- Connects a fitter's wire to one fixed contact of a switch: 10 A continuous, 240 V AC.
- Four in each switch, so 400,000 a year.
- Datum: top face of the plastic lid, z 0; x 0 is the plane on which the contact's head sits, with x running toward the wire; mm.
- Lid: slot from x 0 to 0.96, 4.52 wide, right through, its top edge on the wire's side chamfered 0.8 to clear the bend. Hole at x 4.9, 3.92 wide across x and 4.2 along x. Two walls, 7.1 apart, 4 high, stand beside it.
- Contact: rivet with a 1.4 shank, axis at z -4.4, staked through 1 mm of metal. The bridge that meets it is 4.4 high.
- Wire: 0.75 to 2.5 mm², under a plate 5.8 x 6.8 x 0.8 with an M3 x 6 screw and lock washer at x 4.9.
- It must not turn or lift when the screw is driven.

At 400,000 a year this is a progressive stamping: pierce, draw the collar, tap, bend, cut off. Brass C260 draws and bends well and conducts well enough. The strip is 1 mm thick, which suits the rivet and presses into the 0.96 mm slot.

The leg is 4.6 mm wide. At the 1.5 mm rivet hole it keeps (4.6 - 1.5) x 1 = 3.1 mm², twice the rivet's own 1.54 mm². It ends 6.6 mm below the lid's top, level with the bridge's lower edge. The bend has an inside radius of 0.8 mm.

The pad is 7 mm wide, so the walls stop it turning. One millimetre holds only two M3 threads, so a collar is drawn 1.1 mm down. The 2.1 mm total gives four. The collar, 4 mm across, also presses into its hole in the lid and helps hold the terminal down.

CAD program (CadQuery, mm):

```python
"""Terminal. The origin is where the leg's contact face and the pad's top would meet."""

import cadquery as cq

PLAY = 0.2
RIB = 1
LID_T = 2
DECK_Z = 4.3
STRIP_T = 1
BEND_R = 0.8
BRIDGE_H = 4.4
RIVET_HOLE = 1.5
LEG_X, LEG_W, TERMINAL_W, TERMINAL_SCREW_X, TERMINAL_TAP, COLLAR_D, COLLAR_H = 5.2, 4.6, 7, 10.1, 3, 4, 1.1
CLAMP_L = 5.8
CONTACT_Z = DECK_Z + RIB + BRIDGE_H / 2
CASE_TOP = CONTACT_Z + BRIDGE_H / 2 + PLAY
TERMINAL_Z = CASE_TOP + LID_T + STRIP_T

screw, leg = TERMINAL_SCREW_X - LEG_X, TERMINAL_Z - CONTACT_Z + BRIDGE_H / 2

terminal = (
    cq.Workplane("XZ")
    .polyline([(0, 0), (0, -leg), (STRIP_T, -leg), (STRIP_T, -STRIP_T), (screw, -STRIP_T), (screw, 0)])
    .close()
    .extrude(LEG_W / 2, both=True)
    .edges(cq.selectors.NearestToPointSelector((STRIP_T, 0, -STRIP_T)))
    .fillet(BEND_R)
    .edges(cq.selectors.NearestToPointSelector((0, 0, 0)))
    .fillet(BEND_R + STRIP_T)
)

clamp = cq.Workplane("XY", origin=(screw, 0, -STRIP_T)).box(
    CLAMP_L, TERMINAL_W, STRIP_T, centered=(True, True, False)
)
# a drawn collar gives four full threads
collar = cq.Workplane("XY", origin=(screw, 0, -STRIP_T - COLLAR_H)).circle(COLLAR_D / 2).extrude(COLLAR_H)
tap = (
    cq.Workplane("XY", origin=(screw, 0, -STRIP_T - COLLAR_H))
    .circle(TERMINAL_TAP / 2)
    .extrude(COLLAR_H + STRIP_T)
)
rivet_hole = (
    cq.Workplane("YZ", origin=(0, 0, CONTACT_Z - TERMINAL_Z))
    .circle(RIVET_HOLE / 2)
    .extrude(STRIP_T)
)

result = terminal.union(clamp).union(collar).cut(tap).cut(rivet_hole)
```
